The wrist of a robot arm ends in an open aluminium housing, and technicians need to get at the circuit board inside. Close it with a cover that a person can brush against safely.

Take the housing's rim as z = 0, with z outward. The rim is 84 mm across. Its bore is 75 mm for the first 4 mm of depth, then widens to 77 mm. A cable loops up near the middle, to 9 mm above the rim.

The cover carries no load but its own weight, in any direction and at 180°/s. It has to come off and go back without tools that mark the paint. Rooms are dry, 10 to 35 °C. We build 1,000 arms a year, with one cover each.

The cover is light, rounded and often removed, which suits a snap-in moulding in tough PC-ABS.

The dome is 12 mm high with a 2 mm top, so its ceiling lies 10 mm above the rim and clears the cable loop. Outside it matches the housing's 84 mm and has a 6 mm round at the edge.

A skirt of 74.9 mm centres it in the 75 mm bore. Behind the 4 mm land, four barbs 14 mm wide stand out to 75.9 mm, so each catches by 0.45 mm. A full ring of that size would have to shrink by 1.2% all round; four barbs press the skirt in only where they stand. Between them the bore leaves it 0.15 mm at most to bow out, so most of the give comes from the skirt bending below the ceiling. Their backs slope, so the cover can be prised off. The cover's edge sits flush on the rim, though, and a blade forced into a closed seam would mark the paint. So the outer wall has a notch in its lower edge, right above one barb, 10 mm wide and 1.5 mm high, for a plastic lever. The notch opens downward, so the mould needs no slide for it.

The rim between skirt and outer wall would be a thick lump that sinks as it cools. A groove from below cores it to walls of about 2 mm. The barbs face outward, and four slides in the mould free them.

CAD program (CadQuery, mm):

```python
"""Wrist cap. It snaps in with four barbs behind the land of the housing; their backs slope, so that it can be prised off."""

import cadquery as cq

WRIST = 84
CAP_HEIGHT, CAP_ROUND, CAP_WALL, CAP_BORE, CAP_LAND, CAP_BEAD, CAP_BARB = 12, 6, 2, 75, 4, 0.45, 14
CAP_NOTCH = (10, 1.5)  # width and height


def turned(corners):
    """Solid of revolution about Z from corners (diameter, z)."""
    return cq.Workplane("XZ").polyline([(d / 2, z) for d, z in corners]).close().revolve(360, (0, 0, 0), (0, 1, 0))


spigot, bead, inner = CAP_BORE - 0.1, CAP_BORE + 2 * CAP_BEAD, CAP_BORE - 2.8

barbs = turned([(inner + 1, -CAP_LAND - 3), (spigot - 0.4, -CAP_LAND - 3), (bead, -CAP_LAND - 0.7), (bead, -CAP_LAND - 0.5),
                (spigot - 0.4, 0.2 - CAP_LAND), (inner + 1, 0.2 - CAP_LAND)])
barbs = barbs.cut(
    cq.Workplane("XY")
    .rarray(WRIST + CAP_BARB, WRIST + CAP_BARB, 2, 2)
    .box(WRIST, WRIST, 2 * CAP_HEIGHT)
)

cap = turned([(0, CAP_HEIGHT), (0, CAP_HEIGHT - CAP_WALL), (inner - 0.4, CAP_HEIGHT - CAP_WALL), (inner, -CAP_LAND - 3),
              (spigot - 0.2, -CAP_LAND - 3), (spigot, 0), (WRIST, 0), (WRIST - 0.4, CAP_HEIGHT)])
cap = cap.edges(">Z").fillet(CAP_ROUND)
groove = turned([(spigot + 1.3, 0), (WRIST - 4, 0), (WRIST - 4.6, CAP_HEIGHT - 4.5), (spigot + 2, CAP_HEIGHT - 3)])

# through the outer wall above a barb, for a plastic lever
notch = cq.Workplane("XY", origin=(0, -WRIST / 2, 0)).box(CAP_NOTCH[0], 6, 2 * CAP_NOTCH[1])

result = cap.cut(groove).union(barbs).cut(notch)
```
